- Closes the back of a power supply's steel case and holds the mains cord's gland and the output block. 1,000 a year, indoors, earthed.
- Datum: x from the middle, z from the case's underside, depth inward from this panel's outer face (mm).
- Case: inner wall faces at x ±214; M3 screws come through them at depth 8.5, z 20.5 and 64.5. An upright floor lip lies against the panel's inside, with M3 threads at x 0 and ±120, z 9.
- Cover: underside at z 85, with an inner bend radius of 1.5 at the rear. Its lip lies on the outer face, with M3 screws at x ±35, ±105, ±175, z 78.
- Output block: two collars, 31 × 15.5, pass through at x 118 and 178, z 53.5; M3 screws at x 94 and 202, z 55.
- Gland: M20 thread at x 190, z 22.
- Cord or cable may be tugged with 100 N.

Screws reach this panel from three sides, so it needs threads in its face and in its ends. I use 1 mm DC01 steel, turret-punched, bent and powder-coated, with M3 nuts clinched into 4.2 mm holes: eight in the face, for cover and block, and two in each end.

The ends turn inward by 15 mm and slip between the walls with 0.25 mm of play a side. They tie the panel to the walls, so a tug on a cable doesn't rest on the floor lip alone. They run only from z 3 to 82, which keeps them off the case's own bends. The plate stops at z 83.5, where the cover's bend begins.

The three lower holes are 3.4 mm and clear, since their threads are in the floor lip. The collars get openings of 31.6 × 16.1 mm, 0.3 mm of play all round, with 28.4 mm of steel left between them. The gland's hole is 20.2 mm.

The part in CadQuery (millimetres):

```python
"""Rear panel. It lies on its outer face; its ends turn up and go between the walls.

The solid's y is the brief's z, and its z is the depth. Only SIDE_SCREWS keep the case's axes:
y from the front panel's face, and z as in the brief."""

import cadquery as cq

CLEAR = {3: 3.4, 4: 4.5, 6: 6.6}
CLINCH_HOLE = {3: 4.2, 4: 5.4, 5: 6.4, 8: 10.5}  # for self-clinching nuts
CASE_W, CASE_D, CASE_H = 430, 245, 85
T, R = 1, 1  # sheet and inner bend radius
COVER_T = 1.5  # aluminium of the cover, and its bend radius
BACK = CASE_D - COVER_T - T
FLANGE, RELIEF = 15, 1
SIDE_SCREWS = [(CASE_D - 10, CASE_H / 2 + s * 22) for s in (-1, 1)]  # in both walls, for the rear panel
REAR_SCREWS = [(x, 9) for x in (-120, 0, 120)]
COVER_SCREWS = [(x, CASE_H - 7) for x in range(-175, 176, 70)]
REAR_H, REAR_PLAY = CASE_H - COVER_T, 0.25
REAR_HALF = CASE_W / 2 - T - REAR_PLAY
SECOND_H = 42
MODULE_H = 12
SINK_TOP = T + SECOND_H
BAR_Z = SINK_TOP + MODULE_H
PLUS_X, MINUS_X = 118, 178
OUTPUTS, OUT_X = (PLUS_X, MINUS_X), (PLUS_X + MINUS_X) / 2
COLLAR = (31, 15.5)
COLLAR_DROP = 1.5
BLOCK_PLAY = 0.3
BLOCK_SCREWS = [(OUT_X + s * 54, BAR_Z) for s in (-1, 1)]
REAR_CUT = [size + 2 * BLOCK_PLAY for size in COLLAR]
GLAND_AT = (190, 22)
GLAND_HOLE = 20.2
REAR_NUTS = COVER_SCREWS + BLOCK_SCREWS

half, bend = REAR_HALF, R + T
rear = cq.Workplane("XY").box(2 * (half - bend), REAR_H, T, centered=(True, False, False))

# The section of the bent sheet: outer face first, then back along the inner face
strip = (
    cq.Workplane("XZ", origin=(0, bend + RELIEF, 0))
    .moveTo(-half, FLANGE)
    .lineTo(-half, bend)
    .tangentArcPoint((-half + bend, 0), relative=False)
    .lineTo(half - bend, 0)
    .tangentArcPoint((half, bend), relative=False)
    .lineTo(half, FLANGE)
    .lineTo(half - T, FLANGE)
    .lineTo(half - T, bend)
    .tangentArcPoint((half - bend, T), relative=False)
    .lineTo(-half + bend, T)
    .tangentArcPoint((-half + T, bend), relative=False)
    .lineTo(-half + T, FLANGE)
    .close()
    .extrude(2 * (bend + RELIEF) - CASE_H)
)
rear = rear.union(strip)

for d, places in ((CLEAR[3], REAR_SCREWS), (CLINCH_HOLE[3], REAR_NUTS), (GLAND_HOLE, [GLAND_AT])):
    rear = rear.cut(cq.Workplane("XY").pushPoints(places).circle(d / 2).extrude(T))
rear = rear.cut(
    cq.Workplane("XY")
    .pushPoints([(x, BAR_Z - COLLAR_DROP) for x in OUTPUTS])
    .rect(*REAR_CUT)
    .extrude(T)
)
rear = rear.cut(
    cq.Workplane("YZ")
    .pushPoints([(z, BACK + T - y) for y, z in SIDE_SCREWS])
    .circle(CLINCH_HOLE[3] / 2)
    .extrude(CASE_W / 2, both=True)
)

result = rear
```
